Each motor needs two of these, 40,000 a year. The piece carries one row of eight magnets on a servo motor's rotor and closes their magnetic circuit.

The magnets are arcs 9 mm long, spanning 38 degrees, with an inner radius of 14.5 mm. They are 1 mm thick at the edges and are glued on with 0.05 mm of adhesive, one every 45 degrees. The shaft's seat is 18.025 mm.

The two rows lie end to end, the second turned 7.5 degrees against the first. That angle has to be fixed before the cores go on the shaft. I want one part number for both rows. Peak torque is 1.91 N m for the two together, at up to 5000 rpm.

A ring with the same section all along suits pressing and sintering. Sintered soft iron carries the flux, and the volume pays for the press tool. The ring is 9 mm long and 28.9 mm across, which leaves the glue its 0.05 mm.

Eight ribs stand between the magnets and space them while the glue sets. They are 1.5 mm wide, with about 0.14 mm of room on each side, and 0.6 mm high, so they stay below the magnets' 1 mm edges.

Two 2 mm holes for spring pins lie at radius 11.7, with about 1.7 mm of metal on either side. They stand 3.75 degrees beside a magnet's middle, half the offset. With the second core turned over, the holes line up only when the rows are 7.5 degrees apart, so one part serves both.

The bore is reamed to 18 mm after sintering, for a press fit on the shaft.

The part in build123d (millimetres):

```python
"""Rotor core. Carries one row of magnets between its ribs. Its pin holes lie half the rows' offset beside a pole, and the second core is turned over."""

from build123d import *

PIN_D = 2
SHEET_T = 0.5
SHEETS = 36
STACK_L = SHEETS * SHEET_T
POLES, ROW_OFFSET, ROW_L = 8, 7.5, STACK_L / 2
CORE_D, CORE_BORE, CORE_RIB_W, CORE_RIB_H, CORE_PIN_R = 28.9, 18, 1.5, 0.6, 11.7
bore = CORE_BORE

with BuildPart() as p:
    with BuildSketch():
        Circle(CORE_D / 2)
        with PolarLocations(CORE_D / 2, POLES, 180 / POLES):
            RectangleRounded(2 * CORE_RIB_H, CORE_RIB_W, 0.3)
        Circle(bore / 2, mode=Mode.SUBTRACT)
        with PolarLocations(CORE_PIN_R, 2, ROW_OFFSET / 2):
            Circle(PIN_D / 2, mode=Mode.SUBTRACT)
    extrude(amount=ROW_L)

result = p.part
```
